This cover closes the left side of a toy's gear case and carries the wheel's axle. Datum: X outward from the joint with the frame, Y back from the motor's axis, Z up from the ground. All in mm.

- Motor: can 6 across, axis upright in the joint, Z 12.8 to 24.8, 2.2 nose below, leads out on top. It must not turn. Worm 3.8 across below it, down to Z 6.6.
- Double gear at Y 5.4, Z 8.6: wheel 8.1 across to X 0.8, then pinion 3.8 across to X 3.4; its fixed pin, 1 across, ends at X 5.1.
- Axle 1.5 at Y 9.8, Z 6. On it: gear 7.6 across from X 1.4 to 3.2, then a 2.6 collar to X 3.8 that needs a thrust face.
- Wheel hub starts at X 9.5. Wheel load 17 N at X 11.8; a post backs the cover from above at X 7.7.
- Sole below: top at Z 2.7, open from Y 5.7 to 13.9 out to X 4.9.
- Frame: screw pilot for 1.7 × 6 at Y 11.4, Z 12.6; locating hole 1.28, 2.4 deep, at Y -1.6, Z 4.4.
- Greased, 150 rpm, 200,000 a year.

The cover is lid, motor clamp and bearing in one, so I mould it in acetal and let the axle run directly in it.

Half a cradle of 5.91 mm nips the 6 mm can, which stops it turning. Round rooms of radius 4.35 and 4.1 mm clear the gears' tips by 0.3 mm. A 1.2 mm lid closes them, 0.1 mm from the first gear. The pin ends in a blind boss.

The axle's tube runs out to X = 9.3, 0.2 mm short of the hub, to keep the wheel's overhang small. Only its last 2.2 mm bear, in a 1.58 mm bore. Behind them a funnel leads the axle in and holds grease. With the bearing's middle at X = 8.2 the overhang is 3.6 mm, and the post's push lands close by. The collar runs against a face at X = 3.9, with 0.1 mm of play.

A 1.2 mm peg and the gear pin locate the cover. One screw passes a 2.1 mm ear and bites 3.9 mm into the frame.

The model, in CadQuery:

```python
"""Left gear cover. Here x starts at the toy's middle, so the joint with the frame, the brief's X = 0, lies at x = 4.2."""

import math
import cadquery as cq

THIN = 1.2  # lid, wall round the motor, and sole
RIB_DRAFT = 0.6
GAP = 0.2  # between mouldings
LEAD_IN = 0.3  # at the mouth of a bore
CLEAR_D = 1.9
BOSS_D = 4.0
SOLE_Z = 1.5
SOLE_TOP = SOLE_Z + THIN
MODULE = 0.3
WORM_PITCH_D = 3.2
WORM_WHEEL_TEETH = 25
PINION_TEETH = 10
WHEEL_TEETH = 24
SPUR_CENTRES = MODULE * (PINION_TEETH + WHEEL_TEETH) / 2
MOTOR_D = 6
MOTOR_L = 12
NOSE_D = 2.2
MOTOR_LEAD_Y, LEAD_SLOT_W, MOTOR_NIP = 1.2, 1.2, 0.09
MOTOR_X, MOTOR_Z, WORM_Z = 4.2, 12.8, 6.6  # the motor's axis lies in the joint of frame and cover
TYRE_D = 12
TYRE_W = 3
WHEEL_X = 16
PIN_D, PIN_L, PIN_X = 1, 8, 1.3
AXLE_D = 1.5
COLLAR_D = 2.6
COLLAR_T = 0.6
PLAY, GEAR_PLAY, TIGHT = 0.1, 0.08, 0.04  # end play; running fit and close sliding fit, on the diameter
PIN = ((WORM_PITCH_D + MODULE * WORM_WHEEL_TEETH) / 2 + 0.05, 8.6)  # y, z
AXLE = (PIN[0] + math.sqrt(SPUR_CENTRES ** 2 - (PIN[1] - TYRE_D / 2) ** 2), TYRE_D / 2)
COLLAR_X = 7.4
GEAR_END_X = 7.6
CASE_WALL, GEAR_ROOMS = 1.0, [(PIN, 4.35), (AXLE, 4.1)]
MOTOR_TOP = MOTOR_Z + MOTOR_L + PLAY
CASE_Y, CASE_TOP = MOTOR_D / 2 + THIN, MOTOR_TOP + THIN
COVER_X = GEAR_END_X + PLAY + THIN
CASE_SCREW, CASE_EAR_X = (11.4, 12.6), 6.3
CASE_PIN, CASE_PIN_D = (-1.6, 4.4), 1.2  # with the gear pin, it locates a cover
BEARING_R = 2.05
BEARING_L = 2.2
HUB_FLANGE = (10.2, 0.8)  # one on each side of the tyre
HUB_X = WHEEL_X - TYRE_W / 2 - HUB_FLANGE[1]
LEFT = (1, 0, 0)


def along(x):
    """A sketch plane in y and z at that x; it looks to +x."""
    return cq.Workplane("YZ", origin=(x, 0, 0))


def level(z):
    return cq.Workplane("XY", origin=(0, 0, z))


def lead_in(d, plane):
    """The cutter of the chamfer at the mouth of a bore. The plane lies in the mouth, and looks into the bore."""
    return cq.Solid.makeCone(d / 2 + LEAD_IN, d / 2 - LEAD_IN, 2 * LEAD_IN, plane.origin, plane.zDir)


def case_ear():
    """The ear for a cover's screw, which runs down between the two gear rooms."""
    y, z = AXLE[0] - 1, PIN[1]
    dy, dz = CASE_SCREW[0] - y, CASE_SCREW[1] - z
    return (
        along(MOTOR_X)
        .moveTo(y + dy / 2, z + dz / 2)
        .slot2D(math.hypot(dy, dz) + BOSS_D, BOSS_D, math.degrees(math.atan2(dz, dy)))
        .extrude(CASE_EAR_X - MOTOR_X)
    )


def motor_cradle():
    """The room of motor and worm: a seat for the can's face, a cradle that nips it, and a slot for its leads."""
    can = (MOTOR_D - MOTOR_NIP) / 2
    room = (
        cq.Workplane("XZ", origin=(MOTOR_X, 0, 0))
        .polyline([(0, WORM_Z - 0.6), (can - 0.5, WORM_Z - 0.6), (can - 0.5, MOTOR_Z - CASE_WALL), (NOSE_D / 2 + 0.1, MOTOR_Z - CASE_WALL),
                   (NOSE_D / 2 + 0.1, MOTOR_Z), (can, MOTOR_Z), (can, MOTOR_TOP), (0, MOTOR_TOP)])
        .close()
        .revolve(360, (0, 0), (0, 1))
    )
    slot = level(MOTOR_TOP).moveTo(MOTOR_X, 0).slot2D(2 * MOTOR_LEAD_Y + LEAD_SLOT_W, LEAD_SLOT_W, 90).extrude(2 * THIN)
    return room.union(slot)


def make_left_gear_cover():
    """The outer half of a cradle, the lid of the gear rooms and the long tube with the axle's outer bearing."""
    thrust = COLLAR_X + COLLAR_T + PLAY
    cover = (
        along(MOTOR_X)
        .polyline([(0, SOLE_TOP + 0.05), (CASE_Y - 0.05, SOLE_TOP + 0.2), (CASE_Y - 0.05, CASE_TOP - 0.1), (0, CASE_TOP + 0.05)])
        .close()
        .revolve(180, (0, 0), (0, -1))
    )
    for at, radius, end in [*((at, r + CASE_WALL - 0.05, COVER_X) for at, r in GEAR_ROOMS),
                            (PIN, PIN_D / 2 + CASE_WALL, PIN_X + PIN_L + GAP + CASE_WALL), (AXLE, BEARING_R, HUB_X - GAP)]:
        cover = cover.union(along(MOTOR_X).moveTo(*at).circle(radius).extrude(end - MOTOR_X, taper=RIB_DRAFT))
    cover = cover.union(case_ear())
    for at, radius in GEAR_ROOMS:
        cover = cover.cut(along(MOTOR_X).moveTo(*at).circle(radius).extrude(GEAR_END_X + PLAY - MOTOR_X, taper=RIB_DRAFT))
    cover = cover.cut(motor_cradle())
    for at, bore, end in ((PIN, PIN_D + TIGHT, PIN_X + PIN_L + GAP), (AXLE, AXLE_D + GEAR_PLAY, HUB_X), (CASE_SCREW, CLEAR_D, CASE_EAR_X),
                          (AXLE, COLLAR_D + 2 * GAP, thrust)):
        cover = cover.cut(along(MOTOR_X).moveTo(*at).circle(bore / 2).extrude(end - MOTOR_X))
    cover = cover.cut(cq.Workplane(obj=lead_in(PIN_D + TIGHT, cq.Plane((GEAR_END_X + PLAY, *PIN), normal=LEFT))))
    # the axle bears only at the outer end; this funnel leads it there, and holds grease
    funnel = cq.Solid.makeCone(AXLE_D / 2 + LEAD_IN, (AXLE_D + GEAR_PLAY) / 2, HUB_X - GAP - BEARING_L - thrust,
                               cq.Vector(thrust, *AXLE), cq.Vector(*LEFT))
    cover = cover.cut(cq.Workplane(obj=funnel))
    cover = cover.union(along(MOTOR_X).moveTo(*CASE_PIN).circle(CASE_PIN_D / 2).extrude(-2))
    return cover.edges("<X").chamfer(0.3)


result = make_left_gear_cover()
```
